- Cylinder body and fixed base of a guided air slide: 10 mm bore, 10 bar, 3,000 a year.
- Datum: front face on the bore axis; x rearward, y up, z across. Width at most 22 mm.
- Piston: runs between x = 11.5 and 48; its seal lips are 10.3 mm across when free.
- Front cap: x = 2.1 to 11.5, 10.45 mm across, with a 10.95 mm rim and a 10.9 mm O-ring; held by an 11 x 1 circlip.
- Guide bed: 9.6 wide, 41 long, centred at x = 24, underside at y = 14.5; M2.5 screws at x = 9.5 and 38.5, 2.5 mm dowel at x = 24.
- Moving rail above it: 14 wide, down to y = 17.7 at its ends, where 5.6 mm screw heads on the centre line hang to y = 16.4 and travel past the bed's ends. Table underside: y = 20.
- Machine screws: M4 across at x = 5, y = ±11.5; M4 from below at x = 12 and 36.5, z = ±6.5.
- Rear: two M5 fittings with 9.2 mm collars.
- Plugs: M5 x 5 set screws in the side ports at x = 43.5, y = ±10.25; an M5 x 3 set screw from below at x = 13.7; a 2.5 mm ball pressed in from above at x = 47.2.
- Two 4 mm round sensors, sensing at x = 16.6 and 36.6.

The guide channel and sensor slots run the full length, so an extruded 6063-T6 section forms them. It is sawn, machined to 56 mm long, reamed and anodised, and is 20 mm wide.

The bore is blind, which saves a second cap and seal. It steps from 11 to 10.5 to 10 mm through 30 degree cones. The 10.9 mm O-ring thus clears the circlip groove, and the 10.3 mm lips clear the front air hole.

The rear ports lie at y = 7.3 and -12.3. The lower collar ends 0.1 mm inside the bottom face. A 3.6 mm drilling takes its air forward; 1.5 mm cross holes enter the bore at both ends.

The 4.3 mm slots have 3.1 mm mouths that keep the sensors in. They leave 1.6 mm to the 10.5 mm seat: 1 MPa x 5.25/1.6 = 3.3 MPa.

The bed's seat is 9.66 mm wide, and the channel above it 14.6 mm, which leaves the rail 0.3 mm each side. The bed has only 0.06 mm of play, finer than an extrusion holds, so the die leaves stock on the seat, which is milled to size.

The model, in build123d:

```python
"""Housing. Origin: the front face, on the bore's axis."""

import math
from build123d import *

STROKE = 20
BORE = 10
CLOSED_GAP = 4  # from the table's front plate to the housing, retracted
OUT = 17.5
PITCH = {1.6: 0.35, 2: 0.4, 2.5: 0.45, 3: 0.5, 4: 0.7, 5: 0.8, 8: 1}
DRILL_POINT = 140
TAP_MOUTH = 0.25  # countersink beyond the thread
EDGE = 0.3  # broken edges
LENGTH, WIDTH = 56, 20
BOTTOM, TOP = -17, 19.5
CORNER_R = 0.4
SLOT_D, SLOT_MOUTH, SLOT_SINK, SLOT_PITCH, SLOT_LIP_R = 4.3, 3.1, 2.3, 9.3, 0.25  # round slots for 4 mm sensors; the far face has the same
CHANNEL_W, CHANNEL_Y = 14.6, 17.3  # room for the rail
BED_Y, BED_PLAY = 14.5, 0.06  # seat of the guide bed
DOWEL_SEAT_D, DOWEL_REAM, DOWEL_DRILL = 2.48, 5, 5.5
MOUNT_X, MOUNT_PITCH, MOUNT_D = 5, 23, 4.3  # for M4 socket screws, ISO 4762
MOUNT_HEAD_D, MOUNT_HEAD_DEPTH, MOUNT_MOUTH = 7.5, 4.5, 0.15
FOOT_XS, FOOT_PITCH, FOOT_M, FOOT_THREAD, FOOT_DRILL = (12, 36.5), 13, 4, 6, 8  # depths
BORE_END_D, BORE_END = 9.8, 0.6  # left unreamed behind the piston's travel
SEAT_D, SEAT_DEPTH = 10.5, 15  # for the cap; it runs on past the front cross drilling, so that the piston's lips pass clear of it
MOUTH_D, MOUTH_DEPTH = 11, 3  # wider than the cap's O-ring, which so passes clear of the circlip's groove
LEAD_ANGLE = 30  # cones from the mouth into the seat, and from the seat into the bore
CLIP_X, CLIP_GROOVE_D, CLIP_GROOVE_W = 1, 11.4, 1.1  # groove for DIN 472 11 x 1
PORT_M, PORT_THREAD, PORT_DRILL = 5, 5, 6.5  # M5 air ports, ISO 16030
EXTEND_Y, RETRACT_Y = 7.3, -12.3  # the lower fitting's collar stays inside the bottom face
EXTEND_D, EXTEND_DEPTH = 3, 13  # short air drilling
RETRACT_D, RETRACT_DEPTH = 3.6, 41  # long air drilling
SIDE_PORT_X, SIDE_PORT_PITCH, SIDE_PORT_MOUTH = 43.5, 20.5, 0.4
SIDE_PORT_THREAD = 7
FRONT_FEED_X = 13.7
REAR_FEED_X, FEED_D = 47.2, 1.5  # cross drillings into the bore
BUNG_SEAT_D = 2.45
BUNG_SEAT_DEPTH = 3.2
SEAT_DRILL_D, BUNG_DRILL_DEPTH = 2.3, 3.8  # one drill for the seats of ball and dowel
PLATE_T = 7
RAIL_X = 45  # middle of the rail, from the table's front face
RAIL_W = 14
FLANK = 1.6
GUIDE_GAP = 0.6
BED_SCREW_M = 2.5
BED_SCREW_PITCH = 29
BED_THREAD = 5.2
BED_DRILL = 6.5
MAGNET_T = 3
FRONT_LAND = 0.9
LAND = 0.8
BOSS_L = 0.7
PAD_T = 2
SEAL_GROOVE_W = 2.4
CAP_X = 11.5  # its inner face, which stops the piston
TABLE_X = -(PLATE_T + CLOSED_GAP + OUT)
RAIL_INSIDE = RAIL_W - 2 * FLANK
BED_W = RAIL_INSIDE - 2 * GUIDE_GAP
BED_X = TABLE_X + RAIL_X + OUT - STROKE / 2  # under the rail's middle at half stroke
BED_SCREW_XS = (BED_X - BED_SCREW_PITCH / 2, BED_X + BED_SCREW_PITCH / 2)
GROOVE_ZS = [BOSS_L + LAND + k * (SEAL_GROOVE_W + LAND) for k in range(2)]
FRONT_HALF_L, REAR_HALF_L = BOSS_L + FRONT_LAND, GROOVE_ZS[-1] + SEAL_GROOVE_W + LAND
MAGNET_OUT_X = CAP_X + PAD_T + FRONT_HALF_L + MAGNET_T / 2  # the magnet's middle at full extension
MAGNET_X = MAGNET_OUT_X + STROKE - OUT
PISTON_REAR = MAGNET_X + MAGNET_T / 2 + REAR_HALF_L
BORE_DEPTH = PISTON_REAR + OUT + PAD_T  # blind; its end stops the piston
SLOT_Z = WIDTH / 2 - SLOT_SINK
UP = (Align.CENTER, Align.CENTER, Align.MIN)


def tap_drill(m):
    return round(m - PITCH[m], 2)


def point_of(d):
    """Length of a drill's point."""
    return d / 2 / math.tan(math.radians(DRILL_POINT / 2))


def cone_of(wide, narrow):
    """Length of a lead-in cone between two diameters."""
    return (wide - narrow) / 2 / math.tan(math.radians(LEAD_ANGLE))


def hole(*steps, mouth=0.0, flat=False):
    """A hole down from z = 0 in steps of (diameter, depth); each step ends in the drill's point unless flat."""
    outline, depth_before = [(0, 0), (steps[0][0] / 2 + mouth, 0)], mouth
    for k, ((d, depth), (d_next, _)) in enumerate(zip(steps, [*steps[1:], (0, 0)])):
        if k or mouth:
            outline.append((d / 2, -depth_before))
        outline.append((d / 2, -depth))
        depth_before = depth + (0 if flat else point_of(d - d_next))
    with BuildPart() as room:
        with BuildSketch(Plane.XZ):
            Polygon(*outline, (0, -depth_before), align=None)
        revolve(axis=Axis.Z)
    return room.part


def tapped(m, thread, *drilled, mouth=TAP_MOUTH):
    """A countersunk tapped hole, with the drilled steps below its thread."""
    return hole((m, thread), mouth=mouth, flat=True) + hole(*drilled)


def facing(normal, *points):
    """Places on a face, for holes that enter it."""
    return Locations(*[Plane(point, z_dir=normal) for point in points])


def housing_section(seat_stock=0.0):
    """The extruded section in (y, z); the die leaves seat_stock on the guide bed's seat."""
    seat_w = BED_W + BED_PLAY - 2 * seat_stock
    with BuildSketch() as section:
        with Locations(((TOP + BOTTOM) / 2, 0)):
            RectangleRounded(TOP - BOTTOM, WIDTH, CORNER_R)
        with GridLocations(SLOT_PITCH, 2 * SLOT_Z, 2, 2):
            Circle(SLOT_D / 2, mode=Mode.SUBTRACT)
        with GridLocations(SLOT_PITCH, WIDTH, 2, 2):
            Rectangle(SLOT_MOUTH, 2 * SLOT_SINK, mode=Mode.SUBTRACT)
        fillet([v for v in section.vertices() if abs(abs(abs(v.X) - SLOT_PITCH / 2) - SLOT_MOUTH / 2) < 1e-4], SLOT_LIP_R)
        with Locations((TOP, 0)):
            Rectangle(2 * (TOP - CHANNEL_Y), CHANNEL_W, mode=Mode.SUBTRACT)
            fillet([v for v in section.vertices() if abs(abs(v.Y) - CHANNEL_W / 2) < 1e-4 and v.X > SLOT_PITCH], CORNER_R)
            Rectangle(2 * (TOP - BED_Y - seat_stock), seat_w, mode=Mode.SUBTRACT)
        chamfer([v for v in section.vertices() if abs(abs(v.Y) - seat_w / 2) < 1e-4 and abs(v.X - CHANNEL_Y) < 1e-4], 2 * EDGE + seat_stock)  # leads the bed in
    return section.sketch


with BuildPart() as housing:
    with BuildSketch(Plane.YZ):
        with Locations(((TOP + BOTTOM) / 2, 0)):
            RectangleRounded(TOP - BOTTOM, WIDTH, CORNER_R)
    extrude(amount=LENGTH)
    chamfer(housing.faces().filter_by(Axis.X).edges(), EDGE)
    extrude(Plane.YZ * housing_section(), LENGTH, dir=(1, 0, 0), mode=Mode.INTERSECT)
    # Cylinder bore, with the cap's seat and the circlip's groove
    with facing((-1, 0, 0), (0, 0, 0)):
        add(hole((MOUTH_D, MOUTH_DEPTH), (SEAT_D, SEAT_DEPTH), (BORE, BORE_DEPTH - BORE_END), (BORE_END_D, BORE_DEPTH), mouth=EDGE, flat=True), mode=Mode.SUBTRACT)
    for x, wide, narrow in ((MOUTH_DEPTH, MOUTH_D, SEAT_D), (SEAT_DEPTH, SEAT_D, BORE)):
        with facing((1, 0, 0), (x, 0, 0)):
            Cone(wide / 2, narrow / 2, cone_of(wide, narrow), align=UP, mode=Mode.SUBTRACT)
    with facing((1, 0, 0), (CLIP_X, 0, 0)):
        Cylinder(CLIP_GROOVE_D / 2, CLIP_GROOVE_W, align=UP, mode=Mode.SUBTRACT)
    # Rear ports and their drillings
    for y, drilling in ((EXTEND_Y, (EXTEND_D, EXTEND_DEPTH)), (RETRACT_Y, (RETRACT_D, RETRACT_DEPTH))):
        with facing((1, 0, 0), (LENGTH, y, 0)):
            add(tapped(PORT_M, PORT_THREAD, (tap_drill(PORT_M), PORT_DRILL), drilling), mode=Mode.SUBTRACT)
    # Side ports, which meet those drillings
    with facing((0, 0, 1), *[(SIDE_PORT_X, side * SIDE_PORT_PITCH / 2, WIDTH / 2) for side in (1, -1)]):
        add(tapped(PORT_M, SIDE_PORT_THREAD, (tap_drill(PORT_M), WIDTH / 2), mouth=SIDE_PORT_MOUTH), mode=Mode.SUBTRACT)
    # Cross drillings into the front and the rear chamber
    with facing((0, -1, 0), (FRONT_FEED_X, BOTTOM, 0)):
        add(tapped(PORT_M, PORT_THREAD, (tap_drill(PORT_M), PORT_DRILL), (FEED_D, -BOTTOM - BORE / 2 + 0.5)), mode=Mode.SUBTRACT)
    with facing((0, 1, 0), (REAR_FEED_X, BED_Y, 0)):
        add(hole((BUNG_SEAT_D, BUNG_SEAT_DEPTH), mouth=TAP_MOUTH, flat=True), mode=Mode.SUBTRACT)
        add(hole((SEAT_DRILL_D, BUNG_DRILL_DEPTH), (FEED_D, BED_Y - BORE / 2 + 0.5)), mode=Mode.SUBTRACT)
    # Mounting holes and the tapped holes in the bottom; the far face is counterbored too
    for side in (1, -1):
        with facing((0, 0, side), *[(MOUNT_X, y * MOUNT_PITCH / 2, side * WIDTH / 2) for y in (1, -1)]):
            add(hole((MOUNT_HEAD_D, MOUNT_HEAD_DEPTH), mouth=MOUNT_MOUTH, flat=True), mode=Mode.SUBTRACT)
            with Locations((0, 0, -MOUNT_HEAD_DEPTH)):
                add(hole((MOUNT_D, WIDTH / 2), mouth=TAP_MOUTH, flat=True), mode=Mode.SUBTRACT)
    with facing((0, -1, 0), *[(x, BOTTOM, side * FOOT_PITCH / 2) for x in FOOT_XS for side in (1, -1)]):
        add(tapped(FOOT_M, FOOT_THREAD, (tap_drill(FOOT_M), FOOT_DRILL)), mode=Mode.SUBTRACT)
    # Screws and dowel of the guide bed
    with facing((0, 1, 0), *[(x, BED_Y, 0) for x in BED_SCREW_XS]):
        add(tapped(BED_SCREW_M, BED_THREAD, (tap_drill(BED_SCREW_M), BED_DRILL)), mode=Mode.SUBTRACT)
    with facing((0, 1, 0), (BED_X, BED_Y, 0)):
        add(hole((DOWEL_SEAT_D, DOWEL_REAM), mouth=TAP_MOUTH, flat=True) + hole((SEAT_DRILL_D, DOWEL_DRILL)), mode=Mode.SUBTRACT)

result = housing.part
```
